After wiring a network jack, the installer presses two covers side by side over its terminals, by hand. One design serves both. Depths in mm count from the terminals' tips into the jack, x from the cable's middle.
- Two rows of towers, x 3.9 to 7.8 at the tips, with slits every 3.9; each cover takes two slits in both rows.
- Slits: 0.95 wide at their floor, 5.6 deep. Wires with insulation up to 1.3 lie on the floor and must not climb out.
- Forks in the slits: x ±5.5, 0.4 thick, from depth 2.
- Groove along each row's inner face (x 3.87): 0.25 deep, at depth 3.6.
- Trimmed wire ends rest on anvils 1.1 wide, to x 8.7, top at depth 5.6; rails beyond from 6.4.
- Cable: 7 across, nearest point at depth 3.7.
- Keeps dust out; V-0; -40 to 80 °C. 4,000,000 a year.

A cover that clicks on and comes off again has to give without cracking, so I mould it in flame-retardant nylon 6.

Two slits at 3.9 allow 7.8 a cover; I make it 7.6, so that a pair fits side by side. It is a channel whose back, 1.2 thick, lands on the towers' tips. In each slit two ribs, 0.9 thick, pass either side of the fork with a gap of 0.9. They reach 4.3 deep, which leaves 1.3 over the slit's floor: the thickest insulation fits, and no wire can climb far.

Between the rows a curved saddle spans the cable, and its cheeks, 5.6 apart, clear the 7 mm jacket. Each cheek carries a bead 2 long that clicks 0.15 into the groove. A window through the back under each bead lets the mould form its underside, so nothing has to strip. Notches in the end walls, 1.8 wide at the rim, pass the wire ends and anvils.

The part in FreeCAD (millimetres):

```python
"""Cap, lying on its back: z = 0 is the back's outer face, and z runs into the jack.

The terminals' tips, from which depths count, touch the back's inner face at z = CAP_BASE.
TIP_Z, BEAD_Z and BED_Z count from a level in the jack 2 deeper than the tips: add 2 for the depth.
"""

from math import radians, sqrt, tan
import FreeCAD as App
import Part
from FreeCAD import Vector

DRAFT, SHUT_OFF, PLAY = 0.6, 4, 0.1
SLOPE = tan(radians(DRAFT))
ROW_X = (3.8, 7.9)
TIP_Z = -2
SLIT_PITCH = 3.9
BED_Z = 8.7
BEAD_Z = 1.6
BEAD_GRIP = 0.15
BEAD_RAMP = 30
TOWER_X = ROW_X[0] + (BED_Z - BEAD_Z) * SLOPE
IDC_X = 5.5
CAP_L, CAP_W, CAP_H, CAP_BASE, CAP_WALL = 18.2, 2 * (SLIT_PITCH - PLAY), 7.3, 1.2, 1.1
RIB_T, RIB_H, FORK_GAP = 0.9, 5.5, 0.9
SADDLE_H, SADDLE_LOW, CHEEK_W, CHEEK_T = 2.6, 1.9, 6, 1
BEAD_L, CORE_W = 2, 0.6  # each bead stands over a window in the cap's back
NOTCH_W, NOTCH_DEPTH, NOTCH_ANGLE, NOTCH_R = 1.8, 1.8, 76, 0.4


def make_rectangle(x, y, length, width, z=0):
    """A rectangular wire around (x, y)."""
    a, b = length / 2, width / 2
    return Part.makePolygon([Vector(x - a, y - b, z), Vector(x + a, y - b, z),
                             Vector(x + a, y + b, z), Vector(x - a, y + b, z), Vector(x - a, y - b, z)])


def make_prism(points, along):
    """The polygon through the points, extruded."""
    return Part.Face(Part.makePolygon(points + points[:1])).extrude(along)


def make_bead_cores():
    """The windows in a cap's back, up to its beads."""
    crest, back = CAP_BASE + BEAD_Z - TIP_Z, ROW_X[0] - PLAY / 2
    root = crest - (TOWER_X + BEAD_GRIP - back) / tan(radians(BEAD_RAMP))
    flare = crest * tan(radians(SHUT_OFF))
    sides = make_prism(
        [Vector(0, y, z) for y, z in [(-BEAD_L / 2 - flare, 0), (BEAD_L / 2 + flare, 0),
                                      (BEAD_L / 2, crest), (-BEAD_L / 2, crest)]],
        Vector(CAP_L, 0, 0),
    )
    core = make_prism(
        [Vector(x, -BEAD_L, z) for x, z in [(back - root * SLOPE, 0), (back + CORE_W + flare, 0),
                                            (back + CORE_W, crest), (TOWER_X + BEAD_GRIP, crest), (back, root)]],
        Vector(0, 2 * BEAD_L, 0),
    ).common(sides)
    return [core, core.mirror(Vector(0, 0, 0), Vector(1, 0, 0))]


wall, cheek, wires = CAP_L / 2 - CAP_WALL, ROW_X[0] - CHEEK_T, (-SLIT_PITCH / 2, SLIT_PITCH / 2)

# Channel with a saddle for the cable
corner_r = 0.3
core_outline = make_rectangle(0, 0, CAP_L - 2 * corner_r, CAP_W - 2 * corner_r)
bottom = core_outline.makeOffset2D(corner_r).Wires[0]
top = core_outline.makeOffset2D(corner_r - CAP_H * SLOPE).Wires[0]
top.translate(Vector(0, 0, CAP_H))
cap = Part.makeLoft([bottom, top], True, True)
back_face = min(cap.Faces, key=lambda f: f.CenterOfMass.z)
cap = cap.makeFillet(0.2, back_face.Edges)

side = [(ROW_X[0], SADDLE_H), (ROW_X[0], CAP_BASE), (wall, CAP_BASE),
        (wall + 0.06, CAP_H - 1.2), (wall + 0.5, CAP_H)]
saddle = Part.Arc(Vector(-cheek, -CAP_W, SADDLE_H), Vector(0, -CAP_W, SADDLE_LOW),
                  Vector(cheek, -CAP_W, SADDLE_H)).toShape()
channel = [(cheek, SADDLE_H)] + side + [(-x, z) for x, z in reversed(side)] + [(-cheek, SADDLE_H)]
channel = Part.makePolygon([Vector(x, -CAP_W, z) for x, z in channel])
hollow = Part.Face(Part.Wire([saddle] + channel.Edges)).extrude(Vector(0, 2 * CAP_W, 0))
hollow = hollow.makeFillet(0.3, [
    e for e in hollow.Edges
    if abs(abs(e.CenterOfMass.x) - wall) < 1e-5 and abs(e.CenterOfMass.z - CAP_BASE) < 1e-5
])
cap = cap.cut(hollow)

# Cheeks with a bead, and ribs that hold the wires down on both sides of each fork
fork = IDC_X - FORK_GAP / 2


def make_comb(inset, z):
    """Outline of a cheek with its ribs, drawn in by inset, its inside corners rounded."""
    def at(x, y):
        return Vector(x, y, z)

    root, inner, tip, end = ROW_X[0], cheek + inset, fork - inset, CHEEK_W / 2 - inset
    bow = inset * sqrt(0.5)
    edges = []
    path = [at(inner, -end), at(root - inset, -end)]
    for y in wires:
        low, high = y - RIB_T / 2, y + RIB_T / 2
        edges += Part.makePolygon(path + [at(root - inset, low)]).Edges
        edges.append(Part.Arc(at(root - inset, low), at(root - bow, low + bow), at(root, low + inset)).toShape())
        edges += Part.makePolygon([at(root, low + inset), at(tip, low + inset),
                                   at(tip, high - inset), at(root, high - inset)]).Edges
        edges.append(Part.Arc(at(root, high - inset), at(root - bow, high - bow), at(root - inset, high)).toShape())
        path = [at(root - inset, high)]
    edges += Part.makePolygon(path + [at(root - inset, end), at(inner, end), at(inner, -end)]).Edges
    return Part.Wire(edges)


# The inside corners widen from next to nothing at the floor
rib_inset = (RIB_H - CAP_BASE) * SLOPE
cheeks = Part.makeLoft([make_comb(0.001, CAP_BASE), make_comb(rib_inset, RIB_H)], True, True)

rib_start, rib_end = IDC_X + FORK_GAP / 2, wall + CAP_WALL / 2
rib_x, rib_l = (rib_start + rib_end) / 2, rib_end - rib_start
ribs = [
    Part.makeLoft([make_rectangle(rib_x, y, rib_l, RIB_T, CAP_BASE),
                   make_rectangle(rib_x, y, rib_l - 2 * rib_inset, RIB_T - 2 * rib_inset, RIB_H)], True, True)
    for y in wires
]

tip, crest = TOWER_X + BEAD_GRIP, CAP_BASE + BEAD_Z - TIP_Z
bead = make_prism(
    [Vector(x, -BEAD_L / 2, z) for x, z in [(ROW_X[0] - PLAY, SADDLE_H), (tip, crest),
                                            (tip, crest + PLAY), (ROW_X[0] - PLAY, RIB_H)]],
    Vector(0, BEAD_L, 0),
)
half = cheeks.multiFuse([bead] + ribs)
cap = cap.multiFuse([half, half.mirror(Vector(0, 0, 0), Vector(1, 0, 0))]).removeSplitter()
for core in make_bead_cores():
    cap = cap.cut(core)

# Notches for the wire ends
notch_low = NOTCH_W / 2 - NOTCH_DEPTH / tan(radians(NOTCH_ANGLE))
notch = make_prism(
    [Vector(-CAP_L, y, z) for y, z in [(-notch_low, CAP_H - NOTCH_DEPTH), (notch_low, CAP_H - NOTCH_DEPTH),
                                       (NOTCH_W / 2, CAP_H), (-NOTCH_W / 2, CAP_H)]],
    Vector(2 * CAP_L, 0, 0),
)
notch = notch.makeFillet(NOTCH_R, [
    e for e in notch.Edges
    if abs(e.CenterOfMass.x) < 1e-5 and abs(e.CenterOfMass.z - (CAP_H - NOTCH_DEPTH)) < 1e-5
])
for y in wires:
    cap = cap.cut(notch.translated(Vector(0, y, 0)))

result = cap.removeSplitter()
Part.show(result)
```
